- Leads a sewing thread from a cone overhead down to the tension discs of a bag closing head. Each head has two, so 800 are needed a year.
- Holder: a hole of 12.1 mm, 8 mm long, with an M3 set screw from the side. One holder leans by 11 degrees, the other by 19.
- Room along the tube, from the holder's middle: 110 mm upward; downward 35 mm at one holder and 50 mm at the other, where the tension discs begin.
- Behind the tube that leans by 19 degrees a belt pulley spins, 27 mm away. Its top is 63 mm higher than the holder's middle. The thread must not get near it.
- The thread is thick, sometimes knotted, and is threaded by hand.
- Dusty air; thread pull of a few newtons.

The pulley sets the length. Measured along a tube leaning by 19 degrees, its top lies 63 / cos 19° = 67 mm above the holder. With 45 mm below the holder, a 120 mm tube reaches 75 mm above it, so the thread enters higher than the pulley. The same tube serves the other holder, pushed up until 33 mm remain below. Both positions stay within the room given, and one length covers all 800.

Outside, 12 mm slides in the holder. Inside I leave 7 mm, wide enough for a knot or a threading wire. The wall of 2.5 mm is not dented by the set screw.

Mild steel tube, sawn to length and blackened, is enough for the body, but a plain sawn end is not enough for the thread. It rubs on the inner edges of the bore, which the saw leaves sharp and tumbling hardly reaches. So both mouths of the bore have a smooth radius of 1 mm, turned before blackening; 1.5 mm of the wall stays flat. Tumbling then only takes the sharp edge off the outside.

CAD program (CadQuery, mm):

```python
"""Thread tube."""

import cadquery as cq

TUBE_D = 12
TUBE_L = 120
MOUTH_R = 1  # turned smooth, as the thread rubs here


def make_thread_tube():
    return (
        cq.Workplane("XY")
        .circle(TUBE_D / 2)
        .circle(TUBE_D / 2 - 2.5)
        .extrude(TUBE_L)
        .faces("|Z")
        .edges(cq.selectors.RadiusNthSelector(0))  # the bore's edge at both ends
        .fillet(MOUTH_R)
    )


result = make_thread_tube()
```
